A gas spring holds the cleaning robot's hatch open. Its upper eye needs an anchor under the hatch, and that is this part.

The hatch plate is 3 mm aluminium 5052, painted once its fixed parts are on. Take its underside as datum. The eye's pin sits 14 mm below it. The pin is a shoulder screw: a 6 mm shoulder 8 mm long carries the eye, and behind it an M5 thread 9.5 mm long takes a lock nut 6.2 mm high. The spring's centre line runs 4 mm from the face that the shoulder seats on.

The spring pushes with 160 N, up to about 220 N when shut. Its direction swings in the plane square to the pin as the hatch opens. Rain and wash water reach it. We build 300 a year.

The thread is 9.5 mm long and the nut takes 6.2 mm, which leaves 3.3 mm for the lug. So it is 3 mm sheet, in the hatch's own 5052, laser cut, welded on edge under the plate and painted with it.

The outline is a wedge. It is 40 mm wide at the weld and narrows to a rounded foot 10 mm below the pin, because the push swings in the lug's plane as the hatch opens and the root sees the largest moment. The hole is 5.2 mm, close on the M5 thread.

The spring pushes 5.5 mm off the sheet's middle, so it also bends the lug sideways. At the pin the lug is 24.8 mm wide, less the hole: 220 × 5.5 / 29.4 mm³ = 41 MPa. The weld's heat softens the sheet to beyond the pin, so it counts as annealed 5052, which yields at about 65 MPa, not at the 160 MPa of H32. The lug holds, 1.6 times over.

The part in CadQuery (millimetres):

```python
"""Stay lug."""

import cadquery as cq

SHEET = 3
HATCH_Z = 169
HATCH_T = 3
UNDER_HATCH = HATCH_Z - HATCH_T
STAY_TOP = (65, 152)
STAY_W = 40


def make_stay_lug():
    """Hangs from the hatch. The origin is the pin's hole; y points up, and the hatch plate's underside is at y = 14."""
    rise = UNDER_HATCH - STAY_TOP[1]
    return (
        cq.Workplane("XY")
        .polyline([(-7, -10), (7, -10), (STAY_W / 2, rise), (-STAY_W / 2, rise)])
        .close()
        .extrude(SHEET)
        .edges("|Z")
        .edges("<Y")
        .fillet(7)
        .faces(">Z")
        .workplane(origin=(0, 0, 0))
        .hole(5.2)
    )


result = make_stay_lug()
```
